This small valve sets how fast trapped air escapes at the end of an air cylinder's stroke; 20,000 a year.

It works in a stepped hole in the aluminium cap. Depths from the cap's top face:
- 9 mm mouth with a circlip whose underside is at 1.8 mm, open 4.4 mm across its middle
- a cone down to an 8 mm bore, from 3.3 to 8 mm
- M5 × 0.5 thread to 14.5 mm
- a sharp-edged 2 mm seat at 15.8 mm; air arrives just above it

What it must do:
- Close fully, and open to about 2 mm² in fine steps, by screwdriver.
- Seal to the outside with an O-ring, 5.5 × 1.5, at 15 bar.
- Never come out under pressure, nor stand above the cap's face.

Fine control calls for a slim cone on a fine thread. A 3 mm pin ends in a cone of 20° a side that closes on the seat's edge. One turn lifts it 0.5 mm and opens about 1 mm²; three turns, 1.5 mm, bring the head up to the circlip. About eight threads are still engaged there.

The head is 7.9 mm across and 4.4 long. Its 5.6 mm groove squeezes the O-ring from 1.5 to 1.2 mm and keeps it in the 8 mm bore at every setting. Air at 15 bar pushes on it with 1.5 × 50 = 75 N, which the thread carries, with the circlip as backstop.

A 3.2 mm stem with a 0.6 mm screwdriver slot reaches up through the circlip and stays 0.2 mm below the cap's face when fully open. I turn the needle from C360 brass, which cuts cleanly at this size, and nickel plate it.

The model, in CadQuery:

```python
"""Cushion needle. z = 0 is the top of its head, which the circlip stops."""

import math
import cadquery as cq

FINE_EDGE = 0.3
WELL_D = 8
CLIP_DEPTH = 1
CLIP_T = 0.8
NEEDLE_M = 5
SEAT_D = 2
SEAT_DEPTH = 15.8
STEM_D, STEM_L = 3.2, 1.6
SLOT_W, SLOT_DEPTH = 0.6, 1
HEAD_D, HEAD_L = WELL_D - 0.1, 4.4
HEAD_GROOVE_D, HEAD_GROOVE_W, HEAD_LAND = 5.6, 2, 1.6  # the ring stays below the cone with the needle right out
NEEDLE_RELIEF_D, NEEDLE_RELIEF_W, NEEDLE_THREAD_L = 4.2, 1.3, 6  # eight turns stay engaged when open
PIN_D, TIP_D, CONE_ANGLE = 3, 1, 20
NEEDLE_LIFT = 1.5
NEEDLE_SHUT = CLIP_DEPTH + CLIP_T + NEEDLE_LIFT  # depth of the head's top with the cone on its seat
CONE_AT = SEAT_DEPTH - NEEDLE_SHUT - (PIN_D - SEAT_D) / 2 / math.tan(math.radians(CONE_ANGLE))
NEEDLE_L = CONE_AT + (PIN_D - TIP_D) / 2 / math.tan(math.radians(CONE_ANGLE))


def half_section(*corners):
    """A sketch to revolve about z, from corners given as (diameter, z)."""
    return cq.Workplane("XZ").polyline([(d / 2, z) for d, z in corners]).close()


needle = half_section(
    (0, STEM_L),
    (STEM_D - 2 * FINE_EDGE, STEM_L),
    (STEM_D, STEM_L - FINE_EDGE),
    (STEM_D, 0),
    (HEAD_D, 0),
    (HEAD_D, -HEAD_LAND),
    (HEAD_GROOVE_D, -HEAD_LAND),
    (HEAD_GROOVE_D, -HEAD_LAND - HEAD_GROOVE_W),
    (HEAD_D, -HEAD_LAND - HEAD_GROOVE_W),
    (HEAD_D, -HEAD_L + FINE_EDGE),
    (HEAD_D - 2 * FINE_EDGE, -HEAD_L),
    (NEEDLE_RELIEF_D, -HEAD_L),
    (NEEDLE_RELIEF_D, -HEAD_L - NEEDLE_RELIEF_W),
    (NEEDLE_M, -HEAD_L - NEEDLE_RELIEF_W),
    (NEEDLE_M, -HEAD_L - NEEDLE_THREAD_L + FINE_EDGE),
    (NEEDLE_M - 2 * FINE_EDGE, -HEAD_L - NEEDLE_THREAD_L),
    (PIN_D, -HEAD_L - NEEDLE_THREAD_L),
    (PIN_D, -CONE_AT),
    (TIP_D, -NEEDLE_L),
    (0, -NEEDLE_L),
).revolve(360, (0, 0, 0), (0, 1, 0))

slot = (
    cq.Workplane("XY")
    .workplane(offset=STEM_L - SLOT_DEPTH)
    .box(SLOT_W, WELL_D, SLOT_DEPTH, centered=(True, True, False))
)

result = needle.cut(slot)
```
